This plate carries a three-column soap dispenser on a shower wall, by screws or by adhesive tape; 60,000 are needed a year. Heights are from the middle button's axis and sideways positions from the centreline: three flat-backed frames stand on its front at 0 and ±50 mm, each held by two 2.9 × 9.5 mm pan-head screws from behind at 30 and 225 mm, which need 7.5 mm of their length in the frame, and each frame ends below in a round foot of 20 mm radius about the axis. Four 4.2 mm wall screws with 8 mm heads are reached through 13 mm openings in the outer frames, at 46 and 208 mm, and need some adjustment; three 48 mm wide covers, with 1.8 mm side walls and tops at 250 mm, slide up and down 0.2 mm in front of the plate, and the full unit may pull down with 78 N.

Tape wants a flat back, so I make a shallow tray that opens forward: 5 mm deep, with a 2 mm floor and rim and 1.2 mm ribs. Injection-moulded black ABS suits it, drawn straight from the mould.

Some ribs lie directly behind the covers' side walls and serve as rails. The frame screws' heads are 2.3 mm high, so they sink into wells 3 mm deep and stay clear of the wall; 2 mm of plate remains under them.

The wall screws get 4.6 mm slots in seats 3 mm thick. The lower pair stands upright and the upper pair lies level, so that holes drilled up to 2 mm out of place along their slots can still be used. Across the slots the screws have only 0.2 mm of play each way. Upper holes 1 mm out of level merely tilt the plate by 0.6°, but the lower ones must be 100 mm apart within 0.4 mm, which is closer than measuring and drilling by hand will keep. So the lower holes are to be started through their slots with a 4 mm bit, once the plate hangs on the upper pair. Only the upper pair then carries weight, and even one screw alone would bear on its seat at 78 / (4.2 × 3) = 6.2 MPa. Three round lobes back the frames' feet, and end short of them below. The top edge is at 244 mm, hidden by the covers.

The model, in CadQuery:

```python
"""Back plate."""

import cadquery as cq

PITCH = 50
COLUMNS = (-PITCH, 0, PITCH)
WALL = 1.8
WIDTH = 48
HEIGHT = 250
PLATE_W, PLATE_T, PLATE_BOTTOM, PLATE_TOP = 2 * PITCH + WIDTH, 5, 4, 244
LOBE_R, LOBE_Y = 22.3, 3.5
WEB, RIB = 2, 1.2
PLATE_RIBS_Y = (0, 70, 125, 180)
RAILS_X = [side * PITCH / 2 + edge * (PITCH - WIDTH + RIB) / 2 for side in (-1, 1) for edge in (-1, 1)]  # under the covers' walls
WALL_SCREW_D = 4.2
WALL_SEAT, WALL_RECESS, WALL_SLOT = 3, 9, 4  # thickness under their heads, room round them, and their adjustment
WALL_SCREWS_Y = (46, 208)  # the lower slots stand upright, the upper ones lie level
BACK_SCREWS_Y = (30, 225)
CLEAR_D = 3.3
WELL_D = 6.2

lobes, middle = [(x, LOBE_Y) for x in COLUMNS], (0, (PLATE_BOTTOM + PLATE_TOP) / 2)
back_screws = [(x, y) for x in COLUMNS for y in BACK_SCREWS_Y]
slots = [([(x, y) for x in (-PITCH, PITCH)], angle) for y, angle in zip(WALL_SCREWS_Y, (90, 0))]

outline = (
    cq.Sketch()
    .push([middle])
    .rect(PLATE_W, PLATE_TOP - PLATE_BOTTOM)
    .reset()
    .vertices(">Y")
    .fillet(3)
    .reset()
    .vertices("<Y")
    .fillet(1.5)
    .reset()
)
plate = (
    cq.Workplane("back")
    .placeSketch(outline)
    .extrude(PLATE_T, taper=1)
    .pushPoints(lobes)
    .circle(LOBE_R)
    .extrude(PLATE_T, taper=1)
)

# ribbed tray, flat toward the wall for tape, with rails on which the covers slide
tray = (
    cq.Workplane("XY")
    .pushPoints([middle])
    .rect(PLATE_W - 2 * WEB, PLATE_TOP - PLATE_BOTTOM - 2 * WEB)
    .extrude(WEB - PLATE_T)
    .edges("|Z")
    .fillet(1)
    .pushPoints(lobes)
    .circle(LOBE_R - WEB)
    .extrude(WEB - PLATE_T)
)
ribs = (
    cq.Workplane("XY")
    .pushPoints([(x, 0) for x in (*COLUMNS, *RAILS_X)])
    .rect(RIB, 2 * HEIGHT)
    .extrude(WEB - PLATE_T)
    .pushPoints([(0, y) for y in PLATE_RIBS_Y])
    .rect(PLATE_W, RIB)
    .extrude(WEB - PLATE_T)
    .pushPoints(back_screws)
    .circle(WELL_D / 2 + WALL)
    .extrude(WEB - PLATE_T)
)
for points, angle in slots:
    width = WALL_RECESS + 2 * RIB
    ribs = ribs.pushPoints(points).slot2D(WALL_SLOT + width, width, angle).extrude(WEB - PLATE_T)
plate = plate.cut(tray.cut(ribs))

plate = (
    plate.copyWorkplane(cq.Workplane("back", origin=(0, 0, -PLATE_T)))
    .pushPoints(back_screws)
    .cboreHole(CLEAR_D, WELL_D, PLATE_T - WEB)
)

# slots and seats for the wall screws, behind the openings in the outer frames
for width, depth in ((WALL_SCREW_D + 0.4, PLATE_T), (WALL_RECESS, PLATE_T - WALL_SEAT)):
    for points, angle in slots:
        plate = plate.cut(
            cq.Workplane("XY").pushPoints(points).slot2D(WALL_SLOT + width, width, angle).extrude(-depth)
        )

result = plate
```
